A programming socket lies under the hood of an exoskeleton's computer. Technicians need it a few times a year; the rest of the time dust and drips must stay out.

- The opening in the hood's flat top is 4.5 × 10 mm. Its near edge is 4 mm from the axis of a post that takes a 2.9 mm tapping screw with a 5.5 mm head, level with the opening's middle.
- The flap must open without loosening the screw, and must not get lost.
- It may be 1 mm thick. The hood will get a recess of that depth to suit its outline, so that nothing catches a therapist's sleeve.
- 100 a year, and no money for tooling worth mentioning.

A flap that opens but never comes off can be its own hinge, if it bends. I cut it from 1 mm NBR sheet, which is soft enough to fold back by hand and fills the recess flush. A flat outline needs only a cheap knife. But a flush flap without a tab gives a finger nothing to lift. So I have asked the hood's designer for a nail notch at the middle of the head's far edge, opposite the fold. It is 5 mm wide and 1.5 mm deep, and runs from 1 mm under the flap out through the hood's rounded edge. That is 0.5 mm deeper than the recess, so a nail gets under the rubber. The hood's top is 2.4 mm thick and keeps 0.9 mm there, and between notch and opening 1.5 mm of the flap still lies on the hood. The flap itself needs no cut for it, but the hood still lacks the notch and mustn't be made without it.

It is T-shaped. The head is 8.5 × 14 mm and covers the opening with 1.5 mm to spare at the near edge, 2.5 at the far edge and 2 at each end. The neck is only 6 mm wide and ends at the screw head's edge, so the flap folds back right beside the screw.

The screw passes a 3 mm hole in the neck. That leaves 1.5 mm of rubber each side, which the 5.5 mm screw head clamps almost to the edges, so pulling on the flap doesn't tear it off. The corners are rounded so that tears have no place to start.

CAD program (CadQuery, mm):

```python
"""Service flap. The post's axis stands at FLAP_SCREW, measured from the middle between the wearer's hip axes.
X runs from the post toward the opening, and the flap's underside is z = 0."""

import cadquery as cq

FLAP_SCREW = (41.5, 479)

x, y = FLAP_SCREW
half = [(x - 3, 3), (x + 2.5, 3), (x + 2.5, 7), (x + 11, 7)]
corners = [(u, y + way * v) for way in (1, -1) for u, v in half[::way]]

result = (
    cq.Workplane("XY")
    .polyline(corners)
    .close()
    .extrude(1)
    .edges("|Z and (not <X)")
    .fillet(1)
    .edges("|Z and <X")
    .fillet(2.5)
    .faces(">Z")
    .workplane(origin=(x, y, 0))
    .hole(3)
)
```
